We need a ring that keeps workshop dust off a sliding rod where it enters an electric cylinder. The rod is 29.97 mm across, hard and ground, and runs 75 mm in and out at up to 60 mm/s, for a million cycles if we can get them.

The ring sits in a round seat 33 mm across and 3 mm long. Taking the seat's front as zero, a fixed lip with a 30.8 mm hole closes it there, and a pressed-in bush closes it at 3 mm. Nothing else holds the ring, and it must not turn or creep. Drag on the rod should be small, since the motor has little torque to spare. The temperature is that of a room, up to 40 °C, with some grease on the rod. 2,000 a year.

There is only (33 - 29.97) / 2 = 1.5 mm between rod and seat, so seal and body have to be one piece of elastic material. TPU resists abrasion and moulds to a fine lip.

The lip is 29.4 mm as moulded, about 0.3 mm a side under the rod, and leans forward so that it scrapes dust off as the rod comes in. A V-shaped groove round it, in the front face, lets it bend instead of being crushed, which keeps drag down. The rear of the bore opens to 30.5 mm and clears the rod, so only the lip rubs.

The outside is 33.3 mm, a light squeeze in the seat that stops it turning. At 3 mm long it fills the space between lip and bush. The mould parts and is gated at the back, so no flash or gate mark lands on the wiping edge.

The model, in build123d:

```python
"""Wiper. z = 0 is the front; the lip leans forward and presses on the rod."""

from build123d import *

WIPER_L = 3
WIPER_LIP_D, WIPER_FREE_OD = 29.4, 33.3  # as moulded: squeezed 22 % between rod and seat
ROD_SIZE = 30


def half_section(points):
    """A turned piece's section from (diameter, z) corners."""
    with BuildSketch(Plane.XZ) as section:
        with BuildLine():
            Polyline([(d / 2, z) for d, z in points], close=True)
        make_face()
    return section.sketch


WIPER_BORE = [(ROD_SIZE + 0.5, WIPER_L), (ROD_SIZE + 0.5, 1.7), (WIPER_LIP_D, 0.6)]

with BuildPart() as wiper:
    revolve(half_section([*WIPER_BORE, (WIPER_LIP_D, 0.2), (ROD_SIZE + 0.6, 0.2), (ROD_SIZE + 1.3, 1.1), (ROD_SIZE + 1.9, 0), (WIPER_FREE_OD, 0), (WIPER_FREE_OD, WIPER_L)]), Axis.Z)

result = wiper.part
```
